An overhead vehicle takes its power, without contact, from two cables along each side of its track. This core gathers their field into a coil; there is one on each side of the vehicle, so 600 a year.

Datum: the vehicle's top plate and the track's middle.
- The cables carry 9 kHz and run 95 mm from the middle, 28 and 80 mm above the plate. They must enter from the outer side.
- The track's rails begin 120 mm from the middle.
- The core is backed by an insulating carrier, whose face is 56 mm from the middle and 4 to 104 mm high. Its holes for M5 are 116 mm apart along the track, at heights of 28 and 80.
- Coil: 14 turns of litz wire, wound 6.5 mm thick and 40 mm long, at an estimated 165 V. A cap with 2 mm walls, 34 mm high, goes over it and must not stand out past the core.
- The cables must never touch the core or the cap.

The core has an E section, open outward, with the coil on its middle leg and one cable in each gap. With the cap on, each gap is 19 mm high, and the cables' middles run 9 to 10 mm from its walls.

MnZn ferrite guides a 9 kHz field with little loss, where solid steel would heat up. The middle leg is 132 × 14 mm. At 165 V its flux density is 165 / (4.44 × 9,000 × 14 × 0.00185) = 0.16 T, under half of what such ferrite bears.

The outer legs end 116 mm from the middle, 4 mm short of the rails. The middle leg is 2 mm shorter, which makes room for the cap's end. It is also 22 mm shorter along the track than the core's 154, so that coil and cap stay within the core's length. Its 3 mm corners spare the wire.

The clearances to cables and rails hold on straight track only. The core sits halfway between bogies 360 mm apart, so in a bend that swivels them by 20° it lies 180 × tan 10° = 32 mm inside the track's middle. The inner cables, whose middles run only 25 mm from its back wall, would strike it, and its legs would reach 28 mm past the rails' edge. Another core wouldn't cure this: legs that only just reached the cables' middles at 95 mm would still come to 95 + 32 = 127 mm there, past the rails' edge. So the track's designer is asked for two changes, in the bend and for 180 mm before and after it, which must be in place before a vehicle runs through. First, the cables and their holders are set out from the path of the vehicle's middle, not from the track's; in the bend that path has a radius of 180 / tan 20° = 495 mm. Second, on the bend's inner side the rails begin 125 mm from that path, up to a height of 108 mm, which is 4 mm over the core. They need more than the 120 mm of straight track because the core stands up to 5° askew to the path while only one bogie is in the bend, and its corners then reach up to 116 × cos 5° + 77 × sin 5° = 122 mm from it. Above 108 mm the inner rails keep their place, for the bogies' wheels and rollers. The outer rails keep theirs at every height, as the core draws away from them. The core is drawn to suit a track set out in this way.

All legs are straight, so the core is pressed along them. The four 5.5 mm holes are drilled after firing, with diamond tools. Firing shrinks the piece by over a tenth and leaves a scatter of some 2%, which is 2.3 mm on the 116 mm between holes; the M5 screws allow only 0.5 mm.

The part in CadQuery (millimetres):

```python
"""Pickup core."""

import cadquery as cq

CORE_HALF, CORE_Y, CORE_Z, CORE_LEG = 77, (56, 116), (4, 104), 14
CORE_MID, COIL_LEG_HALF = sum(CORE_Z) / 2, 66
POST_X = 58
CLEAR = {3: 3.4, 4: 4.5, 5: 5.5, 6: 6.6, 8: 9}

depth = CORE_Y[1] - CORE_Y[0]
height = CORE_Z[1] - CORE_Z[0]

core = (
    cq.Workplane("XY", origin=(0, CORE_Y[0], CORE_Z[0]))
    .box(2 * CORE_HALF, depth, height, centered=(True, False, False))
)
window = (
    cq.Workplane("XY", origin=(0, CORE_Y[0] + CORE_LEG, CORE_Z[0] + CORE_LEG))
    .box(2 * CORE_HALF, depth - CORE_LEG, height - 2 * CORE_LEG, centered=(True, False, False))
)
coil_leg = (
    cq.Workplane("XY", origin=(0, CORE_Y[0], CORE_MID))
    .box(2 * COIL_LEG_HALF, depth - 2, CORE_LEG, centered=(True, False, True))
    .edges("|Y")
    .fillet(3)
)
screw_holes = (
    cq.Workplane("XZ", origin=(0, CORE_Y[0] + CORE_LEG, CORE_MID))
    .rarray(2 * POST_X, 2 * 26, 2, 2)
    .circle(CLEAR[5] / 2)
    .extrude(CORE_LEG)
)

result = core.cut(window).union(coil_leg).cut(screw_holes)
```
